- Two per robot, 200,000 a year: the hub of a floor robot's drive wheel, between axle and tyre.
- Datum: the axle's inboard end face; distances run outboard.
- Axle: 6 mm, with two flats 4.4 mm apart from 0 to 8.7, and an M3 thread in its end.
- Gear case: a fixed bearing boss, 13 mm across, ends at 9.1, and its bush at 8.9. The case's face lies at 17.5, and the bosses of its gear pins reach 16.9.
- Tyre: soft, 66 mm outside and 19 mm wide, centred at 6.5. It needs 4.5 mm of thickness for its tread and is bonded to the hub.
- Room inboard: 5.9 mm, with the screw's head.
- Loads: 12 N from the robot's weight; 0.22 N m in use, 0.6 N m at most.
- Floors carry long hair, which must not wind onto the axle.

The tyre's thickness leaves a 57 mm rim. I mould it in ABS, parted at the middle of the rim, so that it drafts by 0.2 mm in radius to each side and the tyre can be moulded straight over it.

Torque goes through the flats. The boss surrounds them over 8.7 mm, and at 0.6 N m the peak pressure is about 25 MPa with the flats bearing over the full length, which ABS takes for a stall. The 0.02 mm of play at each flat raises it somewhat at the edges, for which ABS's yield at about 45 MPa leaves room. The socket is straight for this, with its flats 4.44 mm apart over all 8.7 mm; so short a core still draws. With 0.6° of draft, each flat would have 0.02 mm of play at the web but 0.11 mm at the mouth. A stall would then be borne near the web, where the pressure can pass the yield and the flats work loose. An M3 screw clamps the 2 mm web against the axle's end, so the flats carry no axial load. The web lies at the inboard side, and the bearing boss reaches into the wheel, close to the load. Six 1.6 mm ribs tie web and rim.

A ring of 14 mm bore stands round the axle and overlaps the fixed boss by 4.4 mm, with a gap of about 0.75 mm. Hair has to pass that sleeve before it meets the axle. The hub's own boss stops 0.2 mm short of the bush.

CAD program (build123d, mm):

```python
"""Wheel hub. z runs outboard from the gear case's face; the brief's datum, the axle's inboard end, lies at z = -17.5."""

import math
from build123d import *

DRAFT = 0.6
CLEAR = 3.2
TYRE_WIDE = 20
TRACK = 210
HUB_R = 28.5
CASE_Y = 116
AXLE_D, AXLE_FLAT, AXLE_ENDS, AXLE_JOURNAL = 6, 2.2, (-17.5, 9.5), (-8.8, 2.6)  # two flats at each end
BUSH_D = 9
WHEEL_DEPTH = TRACK / 2 - CASE_Y


def discs(d, *spots):
    with BuildSketch() as sketch:
        with Locations(*(spots or [(0, 0)])):
            Circle(d / 2)
    return sketch.sketch


def ring(d, bore, *spots):
    return discs(d, *spots) - discs(bore, *spots)


def rect(x0, x1, y0, y1, r=0):
    with BuildSketch() as sketch:
        with Locations(((x0 + x1) / 2, (y0 + y1) / 2)):
            RectangleRounded(abs(x1 - x0), abs(y1 - y0), r) if r else Rectangle(abs(x1 - x0), abs(y1 - y0))
    return sketch.sketch


def poly(*corners, r=0):
    """A polygon; a corner's third number, or r, rounds it."""
    with BuildSketch() as sketch:
        Polygon(*[corner[:2] for corner in corners], align=None)
        for x, y, *own in corners:
            if radius := (own or [r])[0]:
                fillet(sketch.vertices().sort_by_distance((x, y, 0))[0], radius)
    return sketch.sketch


def flatted(d, flat):
    return discs(d) & rect(-flat, flat, -d, d)


def prism(outlines, z0, z1, taper=DRAFT, on=Plane.XY):
    """Outlines at z0, extruded to z1 and drafted so that they shrink on the way."""
    base, solids = on.offset(z0), []
    for outline in outlines if isinstance(outlines, list) else [outlines]:
        for face in outline.faces():
            with BuildPart() as tool:
                extrude(base * face, z1 - z0, dir=on.z_dir)
                if taper:
                    draft([f for f in tool.faces() if abs(f.normal_at().dot(on.z_dir)) < 0.01], base, taper * math.copysign(1, z1 - z0))
            solids.append(tool.solid())
    return solids


def lathe(profile, *spots):
    """A profile in (r, z), revolved about z at each spot."""
    with BuildPart() as tool:
        revolve(Plane.XZ * profile, Axis.Z)
    return [tool.solid().translate((*spot, 0)) for spot in spots or [(0, 0)]]


def pad(outlines, z0, z1, taper=DRAFT, on=Plane.XY):
    add(prism(outlines, z0, z1, taper, on))


def pocket(outlines, z0, z1, taper=DRAFT, on=Plane.XY):
    add(prism(outlines, z0, z1, taper, on), mode=Mode.SUBTRACT)


def holes(d, spots, z0, z1, on=Plane.XY):
    """Short holes, on straight core pins."""
    pocket(discs(d, *spots), z0, z1, 0, on)


def turn(profile, *spots, mode=Mode.ADD):
    add(lathe(profile, *spots), mode=mode)


HUB_Z, HUB_WEB = (WHEEL_DEPTH - TYRE_WIDE / 2 + 0.5, WHEEL_DEPTH + TYRE_WIDE / 2 - 0.5), 2

(z0, z1), web = HUB_Z, AXLE_ENDS[0] - HUB_WEB
with BuildPart() as part:
    turn(poly((0, web), (HUB_R - 4, web), (HUB_R - 3, z0), (HUB_R - 0.2, z0), (HUB_R, WHEEL_DEPTH), (HUB_R - 0.2, z1), (HUB_R - 2, z1),
        (HUB_R - 2.3, AXLE_ENDS[0]), (0, AXLE_ENDS[0])))
    pad(ring(BUSH_D + 8.4, BUSH_D + 5), AXLE_ENDS[0], -4, 1)  # hair guard round the axle's boss
    pad([Rot(0, 0, 60 * k) * rect(8, HUB_R - 1, -0.8, 0.8) for k in range(6)], AXLE_ENDS[0], -8)
    pad(discs(AXLE_D + 4.4), AXLE_ENDS[0], AXLE_JOURNAL[0], 1)
    pocket(flatted(AXLE_D + 0.04, AXLE_FLAT + 0.02), AXLE_ENDS[0], AXLE_JOURNAL[0], 0)  # straight, so that the flats bear over their full length
    holes(CLEAR, [(0, 0)], web, AXLE_ENDS[0])

result = part.part
```
